A leg brace's lower thigh band needs something soft between its hard shells and the skin. The shells' inner face is a cone of 63.5 mm radius at height 0, widening upward at 6 degrees to the axis; angles count from the outer side, with the front at −90. The outer shell's lower edge is at 101 on the outer side, its strap runs at 130, and rivet caps stand 0.8 mm proud at 72, 86, 155 and 165 degrees. An inner shell, whose lower edge is at 96, presses from 148 to 216 degrees, and two skin electrodes start at heights of 164 and 168 in front; a third, 1 mm thick, lies on the skin beneath this part. At the peak, 70 N m acts as a couple between two bands 102 mm apart, so about 690 N presses here for seconds. It is worn on sweating skin; 40 a year.

Pressure, hard edges and rivet caps are what the skin must be kept from. One piece of faced foam, 5 mm thick, covers the 0.8 mm caps and goes almost all round the leg, from −176 to 180 degrees.

It is cut flat and shaped warm over a leg form, so it lies on the cone without creases and needs no mould. The 4-degree gap between its ends falls on the inner side, behind the inner shell, and lets the band open there.

On the outer side the lower edge drops to 93. That is 8 mm below the shell's rim, which therefore can't dig in when the knee bends. In front and on the outer side, the upper edge runs at about 156, just below the two upper electrodes. Large radii blend the dips, and the free corners are rounded to 4 mm.

On the inner side the inner shell reaches down to 96. A lower edge at 103 to 104 would leave up to 8 mm of hard shell, with its rim, with no foam under it, and it could dig into the thigh. The liner's lower edge therefore drops to 88 from 148 to 216 degrees, 8 mm below that rim, as on the outer side.

The inner shell's upper rim needs foam too: from 190 to 216 degrees it runs at 180 to 198, and foam that ended at 168 to 169 would leave it bare. The liner's upper edge therefore rises to 205 from 142 to 222 degrees, which keeps it clear of the electrode that begins at 231 degrees and of the upper band's foam, which begins at 207.

The part in CadQuery (millimetres):

```python
"""Lower thigh liner."""

import math
import cadquery as cq


def polar(radius, angle, z=0):
    return radius * math.cos(math.radians(angle)), radius * math.sin(math.radians(angle)), z


class Leg:
    def __init__(self, radius, taper):
        self.radius = radius  # of the shell's inner face at height 0
        self.taper = taper  # half angle


THIGH_LEG = Leg(63.5, 6)
LINER_T = 5
# Angle, height, corner radius. On the inner side it reaches past the inner shell's lower and upper rims
LOWER_LINER = [(-176, 88, 4), (-136, 88, 60), (-105, 101, 100), (-50, 93, 100), (50, 93, 100), (105, 104, 100), (140, 88, 60), (180, 88, 4),
               (180, 205, 4), (142, 205, 4), (142, 156, 15), (-138, 156, 15), (-138, 205, 4), (-176, 205, 4)]


def rounded_outline(corners):
    """A polygon of (x, y, corner radius)."""
    outline = cq.Face.makeFromWires(cq.Wire.makePolygon([cq.Vector(x, y, 0) for x, y, _ in corners], close=True))
    for x, y, radius in corners:
        if radius:
            corner = min(outline.Vertices(), key=lambda v: math.hypot(v.X - x, v.Y - y))
            outline = outline.fillet2D(radius, [corner])
    return outline


def leg_radius(leg, height):
    return leg.radius + height * math.tan(math.radians(leg.taper))


def leg_normal(leg, angle):
    return cq.Vector(*polar(math.cos(math.radians(leg.taper)), angle, -math.sin(math.radians(leg.taper))))


def leg_point(leg, angle, height, lift=0):
    return cq.Vector(*polar(leg_radius(leg, height), angle, height)) + leg_normal(leg, angle) * lift


def band(leg, low, high, bottom, top, start, end):
    """A strip round the cone between two lifts, two heights and two angles."""
    section = [leg_point(leg, 0, h, lift) for h, lift in ((bottom, low), (bottom, high), (top, high), (top, low))]
    return (
        cq.Workplane("XZ")
        .polyline([(p.x, p.z) for p in section])
        .close()
        .revolve(abs(end - start), (0, 0, 0), (0, 1, 0))
        .rotate((0, 0, 0), (0, 0, 1), min(start, end))
    )


def laid_round(leg, low, high, corners):
    """An outline laid round the cone and thickened between two lifts, its edges square to the surface."""
    angles, heights = [c[0] for c in corners], [c[1] for c in corners]
    per_degree = math.radians(leg_radius(leg, (min(heights) + max(heights)) / 2))
    rim = []
    for edge in rounded_outline([(a * per_degree, h, r) for a, h, r in corners]).Edges():
        steps = 6 + int(edge.Length() / 6)
        points = edge.positions([k / steps for k in range(steps + 1)])
        rails = [
            cq.Edge.makeSpline(
                [leg_point(leg, p.x / per_degree, p.y, lift) for p in points],
                parameters=[float(k) for k in range(steps + 1)],
            )
            for lift in (low - 1, high + 1)
        ]
        rim.append(cq.Face.makeRuledSurface(*rails))
    blank = band(leg, low, high, min(heights) - 2, max(heights) + 2, min(angles) - 1, max(angles) + 1)
    pieces = blank.val().split(cq.Shell.makeShell(rim)).Solids()
    return min(pieces, key=lambda piece: piece.BoundingBox().zlen)


result = cq.Workplane(obj=laid_round(THIGH_LEG, -LINER_T, 0, LOWER_LINER))
```
